Two motor driver boards must stand in the lower part of a printer's electronics case, in front of the main controller, and be wired while the case is open.

- Support: two posts 7 mm across, tops in one plane, with holes for 2.9 mm tapping screws at (y, z) = (18, 6) and (112, 6).
- Behind that plane the controller's parts come within 4.4 mm. In front, the case's wall is 21 mm away.
- Free area: y from 2 to 120, z from 2 to 48, less a screw column of the case's cover, 9.5 mm across, which crosses it at (y, z) = (8, 20).
- Each board is 42 x 34 mm, 1.6 thick, 17 g, with holes 36 x 28 for 2.2 x 6.5 screws, pins up to 2 mm on its back, and parts that bring it to 10.6 mm in all.
- A 40 mm fan at the rear end, centred near the plane at z = 25, blows forward and must cool both driver boards and controller.

100 a year.

With the fan centred near the support plane, a thin plate in that plane splits its air into two streams, one over the drivers and one over the controller. So the piece is a flat plate of 102 x 35.5 mm, 2.5 thick, which starts 1.25 mm clear of the cover's column and ends 4 mm before the free area's rear limit.

The boards stand side by side, 44 mm between centres, with 2 mm between their edges. Eight posts 3 mm high keep their pins off the plate. Pilot holes run through post and plate, 5.5 mm in all; the screws enter 4.9 mm and do not come out toward the controller. Drivers and plate take 2.5 + 3 + 10.6 = 16.1 mm of the 21.

Two screws along the lower edge hold it, which is enough for 34 g of boards. PA12 powder printing gives plate and posts in one insulating piece.

The model, in CadQuery:

```python
"""Driver plate. y and z are the brief's, and y runs to the rear, where the fan is; the tops of the two support posts lie at x = -23, and the drivers stand toward -x."""

import cadquery as cq

CLEAR = {2.2: 2.6, 2.9: 3.4, 3: 3.4, 4: 4.5, 5: 5.5}  # clearance holes
PILOT = {2.2: 1.7, 2.9: 2.3}  # holes for tapping screws
DRIVERS_AT = [(43, 21), (87, 21)]
DRIVER_HOLES = (36, 28)
DRIVER_POST = 3
PLATE_SPAN, PLATE_T, PLATE_POST, PLATE_SCREWS = (14, 116, 2.5, 38), 2.5, 23, [(18, 6), (112, 6)]  # the drivers stand on a plate before the controller, so that all is wired with the cover off


def grid(pitch_x, pitch_y):
    return [(x * pitch_x / 2, y * pitch_y / 2) for x in (-1, 1) for y in (-1, 1)]


DRIVER_FACE = -PLATE_POST - PLATE_T - DRIVER_POST
DRIVER_POSTS = [(y + u, z + v) for y, z in DRIVERS_AT for u, v in grid(*DRIVER_HOLES)]

y0, y1, z0, z1 = PLATE_SPAN
driver_plane = cq.Workplane("YZ", origin=(DRIVER_FACE, 0, 0))
plate_plane = cq.Workplane("YZ", origin=(-PLATE_POST - PLATE_T, 0, 0))

posts = driver_plane.pushPoints(DRIVER_POSTS).circle(5.5 / 2).extrude(DRIVER_POST)

plate = (
    plate_plane
    .center((y0 + y1) / 2, (z0 + z1) / 2)
    .rect(y1 - y0, z1 - z0)
    .extrude(PLATE_T)
    .edges("|X")
    .fillet(2)
    .union(posts)
    .copyWorkplane(driver_plane)
    .pushPoints(DRIVER_POSTS)
    .circle(PILOT[2.2] / 2)
    .extrude(DRIVER_POST + PLATE_T, combine="cut")
    .copyWorkplane(plate_plane)
    .pushPoints(PLATE_SCREWS)
    .circle(CLEAR[2.9] / 2)
    .extrude(PLATE_T, combine="cut")
)

result = plate
```
